The tilting camera of a small quadcopter hangs between two cheeks. Each cheek has an opening in its outer face, on the tilt axis, that has to be covered.

- The cheek's end is round, 7.7 mm in radius about the axis.
- The opening is 5.05 mm across, through a wall 1 mm thick. It is formed half in the upper housing and half in a lower cover, which must still come off for service.
- Moving gears come to within 1.5 mm of the cheek's outer face.
- The cap may stand out by 3.5 mm at most.
- Styling asks for the look of a small round motor housing.
- The same piece must serve left and right: 200,000 a year.
- No load beyond handling.

With no load to carry, this is a plain ABS moulding, round so that one tool serves both sides.

- A spigot of 4.96 mm centres it in the 5.05 mm opening. It is 0.9 mm long, which leaves 0.6 mm to the gears.
- The flange has a radius of 7.5 mm, 0.2 mm inside the cheek's edge, so a small error in place does not make it overhang.
- It is glued to the upper housing only, and the lower cover still comes away.
- A raised centre with a ring and a groove gives the motor look. It stands 2.4 mm out.
- The spigot is cored 3.6 mm wide from behind, which leaves 1.2 mm at the centre. That alone is not enough to prevent sink marks on the visible face: around the core the raised centre would be solid, 2 to 2.4 mm thick and 3.2 mm over the spigot, and it fills through a flange of only 1.1 mm. So the back also has a ring-shaped recess 1 mm deep, from the spigot out to a radius of 4.6 mm. It leaves 1 to 1.4 mm under the face, a wall of 1.1 mm where the raised centre meets the flange, and a rim 2.85 mm wide for the glue. The spigot's own wall is 0.7 mm thick at its root, about 60% of the face at the core, which is thin enough not to draw the face in.
- The gate sits at the rim, off the front face.

CAD program (FreeCAD, mm):

```python
"""Cheek cap."""

import FreeCAD as App
import Part
from FreeCAD import Vector

TRUNNION_D = 5
CHEEK_R = 7.7

spigot = TRUNNION_D / 2 - 0.02
# The core in the spigot and the ring-shaped recess round it keep the visible face from sinking
profile = [
    (0, 1.2), (1.8, 1.2), (1.85, -0.9), (spigot, -0.9), (spigot, 0), (spigot + 0.02, 1.0),
    (4.6, 1.0), (4.65, 0), (CHEEK_R - 0.2, 0), (CHEEK_R - 0.25, 0.7), (CHEEK_R - 0.7, 1.1),
    (5.7, 1.1), (5.6, 2.0), (5.2, 2.4), (4.6, 2.4), (4.2, 2.0), (3.8, 2.3), (0, 2.4),
]
points = [Vector(x, 0, z) for x, z in profile]
face = Part.Face(Part.makePolygon(points + points[:1]))
cap = face.revolve(Vector(0, 0, 0), Vector(0, 0, 1), 360)

result = cap
Part.show(result)
```
